Carrying the shoulder of a desktop robot arm, this bracket turns on a four-armed servo horn; z is the turning axis, with zero at the underside of the horn's arms, in mm. The horn has a 7 mm hub reaching to z −2.8 and screw holes at (±6.5, 0) and (0, ±12.5), and the servo below ends at z −3.5. The shoulder axis runs along y at z 24: at y −17 lies the face of a one-armed horn, with screws 5 and 15.5 from the axis and a 4 mm centre screw head, and at y 19.3 the arm's flange, from which a plain 4 mm pivot stands out 3, while the arm sweeps a radius of 16.5 between them and a 4 mm screw head 8.65 from the axis must be driven past the horn side; it holds 0.077 N m, 0.18 at stall, within a 26 mm radius of z, and 3,000 are made a year.

The shoulder needs support on both sides of the arm, so the part is a U: a floor and two cheeks, laser cut from 2 mm acrylic and folded up hot.

The floor lies under the horn's arms, with a 7.2 mm hole for the hub, and clears the servo by 1.5 mm. It widens to a 22 mm round boss under the hub and short arms. The horn-side cheek takes all the shoulder torque and twists the floor. At the outer screw hole 12.4 mm of width is left, so the shear there is about 3 × 77 / (12.4 × 4) = 4.7 MPa when holding, and 11 MPa at stall.

The horn-side cheek ends in a 6.5 mm radius, because the screw head passes at 6.65 mm. Its 1.6 mm screw holes have no clearance, so the two screws locate the horn and carry 17 N each at stall.

The idle cheek has a 4.2 mm hole for the pivot. It stands 0.6 mm off the arm's flange, to take up scatter in the folds.

CAD program (CadQuery, mm):

```python
"""Turret. Here z is 0 at the underside of the floor, 2 below the underside of the horn's arms, so the shoulder axis is at 26."""

import math
import cadquery as cq

T = 2
BEND_R = 2
FOLD = BEND_R + T
HORN_HOLE = 5
TAPPER_D = 1.6
SERVO_BELOW = 14.5
HORN_TOP = 18
HUB_D = 7
ARM_HORN_HOLES = [(5, 0), (15.5, 0)]  # two fitted screws carry the torque, 17 N each at stall
CROSS_HORN_HOLES = [(6.5, 0), (-6.5, 0), (0, 12.5), (0, -12.5)]  # the base horn's screws
CHEEK_R, DRIVE_CHEEK_R = 7, 6.5  # an ear screw and its driver pass the edge of the driven cheek
FLOOR_BOSS_R = 11  # the turret's floor widens round the horn's hub and short arms
DRIVE_CHEEK_Y = -19
EAR_Y = DRIVE_CHEEK_Y + T + HORN_TOP
THIN_HEAD_H, SERVO_ROOM = 0.8, 1  # between the pivot's head and the servo, which slides in with its horn on
IDLE_FLANGE_Y = EAR_Y + SERVO_BELOW + SERVO_ROOM + THIN_HEAD_H + T
PIVOT_PLAY = 0.6  # takes up the scatter of the folds
PIVOT_D = 4
CHEEK_HOLE = PIVOT_D + 0.2
IDLE_CHEEK_Y = IDLE_FLANGE_Y + PIVOT_PLAY + T
SHOULDER_H = 26


def mid(span):
    return (span[0] + span[1]) / 2


def size(span):
    return span[1] - span[0]


def polar(r, degrees):
    return r * math.cos(math.radians(degrees)), r * math.sin(math.radians(degrees))


def tangent(r, to, side):
    """Where a line from a point touches a circle about the origin; side 1 is anticlockwise from the point."""
    return polar(r, math.degrees(math.atan2(to[1], to[0]) + side * math.acos(r / math.hypot(*to))))


def bend(y, side):
    """The square fold between the floor and the cheek whose outer face is at y."""
    centre_y = y - side * FOLD
    outer, inner = polar(FOLD, 45), polar(BEND_R, 45)
    return (
        cq.Workplane("YZ")
        .moveTo(centre_y, 0)
        .threePointArc((centre_y + side * outer[0], FOLD - outer[1]), (y, FOLD))
        .lineTo(y - side * T, FOLD)
        .threePointArc((centre_y + side * inner[0], FOLD - inner[1]), (centre_y, T))
        .close()
        .extrude(CHEEK_R, both=True)
    )


def turret_floor():
    ys = (DRIVE_CHEEK_Y + FOLD, IDLE_CHEEK_Y - FOLD)
    return (
        cq.Workplane("XY")
        .moveTo(0, mid(ys))
        .rect(2 * CHEEK_R, size(ys))
        .extrude(T)
        .moveTo(0, 0)
        .circle(FLOOR_BOSS_R)
        .extrude(T)
        .edges("|Z")
        .filter(lambda e: abs(e.Center().y) < FLOOR_BOSS_R and abs(e.Center().x) < FLOOR_BOSS_R - 1)
        .fillet(4)
        .pushPoints([(0, 0)])
        .circle((HUB_D + 0.2) / 2)
        .cutBlind(T)
        .pushPoints(CROSS_HORN_HOLES)
        .circle(TAPPER_D / 2)
        .cutBlind(T)
    )


def turret_cheek(y, side):
    driven = side < 0
    r = DRIVE_CHEEK_R if driven else CHEEK_R
    x, z = tangent(r, (CHEEK_R, FOLD - SHOULDER_H), 1)
    cheek = (
        cq.Workplane("XZ", origin=(0, y, 0))
        .moveTo(-CHEEK_R, FOLD)
        .lineTo(CHEEK_R, FOLD)
        .lineTo(x, SHOULDER_H + z)
        .threePointArc((0, SHOULDER_H + r), (-x, SHOULDER_H + z))
        .close()
        .pushPoints([(0, SHOULDER_H)])
        .circle((HORN_HOLE if driven else CHEEK_HOLE) / 2)
    )
    if driven:
        cheek = cheek.pushPoints([(0, SHOULDER_H - along) for along, _ in ARM_HORN_HOLES]).circle(TAPPER_D / 2)
    return cheek.extrude(side * T)


result = turret_floor()
for y, side in ((DRIVE_CHEEK_Y, -1), (IDLE_CHEEK_Y, 1)):
    result = result.union(bend(y, side)).union(turret_cheek(y, side))
```
